Design the output-end housing of an 80 mm servo motor, 20,000 a year. Heights run from the mounting face into the motor.

- Machine: 80 mm square face, nothing proud of it; pilot 70 h7 down to −3; four 6.6 mm holes on a 90 mm circle at 45°.
- Shaft seal 30 mm across, from −3 to 2.
- Bearing 20 × 42 × 12, from 4 to 16. A steel ring on top holds it, with M3 threads on a 50 mm circle at 90°, 210° and 330°.
- An assembly sleeve 23 mm across passes through.
- Motor frame from 6 up: 70 mm bore, sealed by a 67 × 1.5 O-ring; M4 threads at (34.5, −21.5) and quarter turns; 3 mm dowel at (−22, 35.5), standing 4 mm out.
- Windings and their insulation start at 20.5.

The bearing brings 450 N radially, 300 N outward or 200 N inward. The frame brings 8.5 N m. IP65.

One piece has to locate machine, seal, bearing and frame, so I die-cast it in A380 and turn the fits, with 0.5 mm of stock on them.

Outward thrust lands on a ledge under the bearing's outer ring. The boss ends at 15.85, so the ring stands 0.15 mm proud and the steel ring clamps the bearing, not the boss. Three lugs carry its M3 screws, whose heads sink into the pilot's end. Their holes lead into the motor past seal and O-ring, so the heads must be bedded in sealant for IP65. The web's bore is 24 mm, for the sleeve.

A 69.96 mm spigot enters the frame. Its groove leaves 1.2 mm for the 1.5 mm cord, a squeeze of 20%. Boss and spigot are each about 3.5 mm thick; the space between them is cored out and bridged by six ribs, which avoids a thick, porous ring.

The M4 screws enter from the mounting face in counterbores 2.8 mm deep. Button heads 2.2 mm high then stay 0.6 mm below it.

The model, in build123d:

```python
"""Front flange."""

import math
from functools import cache
from build123d import *

FLANGE_T = 6
STOCK = 0.5  # on cast faces that are machined
LEAD = 0.5  # lead-in chamfers
SLIP = 0.02  # off the radius of a spigot
CLEAR = {2: 2.4, 2.5: 2.9, 3: 3.4, 4: 4.5}
HALF = 40
LOBE_HOLE = (35.5, 22)
DOWEL_SLIP = 3.1
CORNER_D, PILOT_R, PILOT_H, MOUNT_PCD, MOUNT_D = 108, 34.99, 3, 90, 6.6
SEAL_R, SEAL_W, WEB_R, RELIEF_R = 15, 5, 12, 18  # shaft seal 18 x 30 x 5
FRONT_BEARING, Z_FRONT_BEARING = (20, 42, 12), 4  # 6004
Z_RETAINER = Z_FRONT_BEARING + FRONT_BEARING[2]
Z_BOSS = Z_RETAINER - 0.15  # the outer ring, which may be 0.12 narrow, stands proud, so that the retainer clamps it
FRONT_BORE_R, Z_SPIGOT, SPIGOT_WALL, BOSS_R, POCKET_FLOOR, LUG_R = 35, 10.5, 3.5, 24.5, 1, 4.4
RIBS, RIB = 6, (10, 2.8, 8)
FRONT_GROOVE = (33.8, 7.2, 2)
FLANGE_SCREW, FLANGE_SCREW_SEAT, FLANGE_SCREW_BORE = (34.5, -21.5), 2.8, 8  # four M4 button heads, sunk 0.6 under the mounting face
RETAINER_SCREW_R = 25
Z_RETAINER_SEAT = 3
COUNTERBORE_D = 6


def turn(point, angle):
    c, s = math.cos(math.radians(angle)), math.sin(math.radians(angle))
    return (point[0] * c - point[1] * s, point[0] * s + point[1] * c)


def around(point, count, start=0):
    return [turn(point, start + 360 * k / count) for k in range(count)]


FLANGE_SCREW_AT = around(FLANGE_SCREW, 4)
COVER_SCREW_AT = around(LOBE_HOLE, 4)
DOWEL_AT = COVER_SCREW_AT[1]
MOUNT_AT = around((MOUNT_PCD / 2, 0), 4, 45)
RETAINER_AT = around((RETAINER_SCREW_R, 0), 3, 90)
FLANGE_PILOT = [(PILOT_R - LEAD, -PILOT_H), (PILOT_R, LEAD - PILOT_H), (PILOT_R, 0), (CORNER_D / 2 + 1, 0)]
FLANGE_SPIGOT = [(FRONT_BORE_R - SLIP - LEAD, Z_SPIGOT), (FRONT_BORE_R - SLIP, Z_SPIGOT - LEAD), (FRONT_BORE_R - SLIP, FLANGE_T), (CORNER_D / 2 + 1, FLANGE_T)]
SEAL_SEAT = [(SEAL_R + 0.3, -PILOT_H), (SEAL_R, 0.7 - PILOT_H), (SEAL_R, SEAL_W - PILOT_H), (WEB_R, SEAL_W - PILOT_H)]
FRONT_SEAT = [(FRONT_BEARING[1] / 2 + LEAD, Z_BOSS), (FRONT_BEARING[1] / 2, Z_BOSS - LEAD), (FRONT_BEARING[1] / 2, Z_FRONT_BEARING), (RELIEF_R, Z_FRONT_BEARING),
              (RELIEF_R - LEAD, Z_FRONT_BEARING - LEAD), (WEB_R, Z_FRONT_BEARING - LEAD), (WEB_R, SEAL_W - PILOT_H)]


def half_section(points, blend=(), radius=1):
    """A profile to revolve, with the corners listed in blend rounded."""
    with BuildSketch() as sketch:
        Polygon(*points, align=None)
        if blend:
            fillet([v for v in sketch.vertices() if any(math.dist((v.X, v.Y), points[k]) < 1e-6 for k in blend)], radius)
    return Plane.XZ * sketch.sketch


def ring_section(inner, outer, low, high):
    return half_section([(inner, low), (outer, low), (outer, high), (inner, high)])


def bore_section(points, blend=()):
    return half_section([*points, (0, points[-1][1]), (0, points[0][1])], blend)


def facing_section(points, beyond):
    """All that lies beyond a turned end and its shoulder."""
    return half_section([(0, beyond), (0, points[0][1]), *points, (points[-1][0], beyond)])


def at_height(points, z, flip=False):
    return [Location((x, y, z), (180 * flip, 0, 0)) for x, y in points]


@cache
def front_flange_casting():
    low, web, floor = -PILOT_H - STOCK, SEAL_W - PILOT_H - STOCK, POCKET_FLOOR
    seat, rim = FRONT_BEARING[1] / 2 - STOCK, FRONT_BORE_R - SPIGOT_WALL
    with BuildPart() as casting:
        with BuildSketch(Plane.XY.offset(-STOCK)) as plate:
            Rectangle(2 * HALF, 2 * HALF)
            Circle(CORNER_D / 2, mode=Mode.INTERSECT)
            fillet(plate.vertices(), 2)
        extrude(amount=FLANGE_T + 2 * STOCK, taper=2)
        Cylinder(PILOT_R - 1, 3 * FLANGE_T, mode=Mode.SUBTRACT)
        # pilot, spigot and bearing boss, cored out between them
        revolve(half_section([(SEAL_R - 0.4, low), (PILOT_R + 0.4, low), (PILOT_R + 0.6, -STOCK), (FRONT_BORE_R + 0.7, FLANGE_T + STOCK),
                              (FRONT_BORE_R + 0.5, Z_SPIGOT + STOCK), (rim, Z_SPIGOT + STOCK), (rim - 0.6, floor), (BOSS_R + 0.7, floor), (BOSS_R, Z_BOSS + STOCK),
                              (seat + 0.25, Z_BOSS + STOCK), (seat - 0.3, Z_FRONT_BEARING + 0.3), (WEB_R - 0.4, Z_FRONT_BEARING + 0.3),
                              (WEB_R - 0.7, web), (SEAL_R - 0.8, web)], blend=(6, 7, 10, 13)), Axis.Z)
        with BuildSketch(Plane.XY.offset(floor - 0.5)):
            with Locations(*RETAINER_AT):
                Circle(LUG_R)
        extrude(amount=Z_BOSS + STOCK - floor + 0.5, taper=2)
        with BuildSketch(Plane.XY.offset(floor - 0.5)):
            with PolarLocations((BOSS_R + rim) / 2, RIBS):
                Rectangle(*RIB[:2])
        extrude(amount=RIB[2], taper=3)
    return casting.part


gap = FRONT_BORE_R - SPIGOT_WALL - 1
with BuildPart() as flange:
    add(front_flange_casting())
    revolve(facing_section(FLANGE_PILOT, -PILOT_H - 2), Axis.Z, mode=Mode.SUBTRACT)
    revolve(facing_section([(gap, Z_BOSS), (gap, Z_SPIGOT), *FLANGE_SPIGOT], Z_BOSS + 2), Axis.Z, mode=Mode.SUBTRACT)
    revolve(bore_section(FRONT_SEAT + SEAL_SEAT[-2::-1]), Axis.Z, mode=Mode.SUBTRACT)
    root, z, width = FRONT_GROOVE
    revolve(ring_section(root, FRONT_BORE_R, z, z + width), Axis.Z, mode=Mode.SUBTRACT)
    with Locations(*MOUNT_AT):
        Hole(MOUNT_D / 2)
    with Locations(*at_height(FLANGE_SCREW_AT, 0, flip=True)):
        CounterBoreHole(CLEAR[4] / 2, FLANGE_SCREW_BORE / 2, FLANGE_SCREW_SEAT)
    with Locations(DOWEL_AT):
        Hole(DOWEL_SLIP / 2)
    with Locations(*at_height(RETAINER_AT, -PILOT_H, flip=True)):
        CounterBoreHole(CLEAR[3] / 2, COUNTERBORE_D / 2, PILOT_H + Z_RETAINER_SEAT)

result = flange.part
```
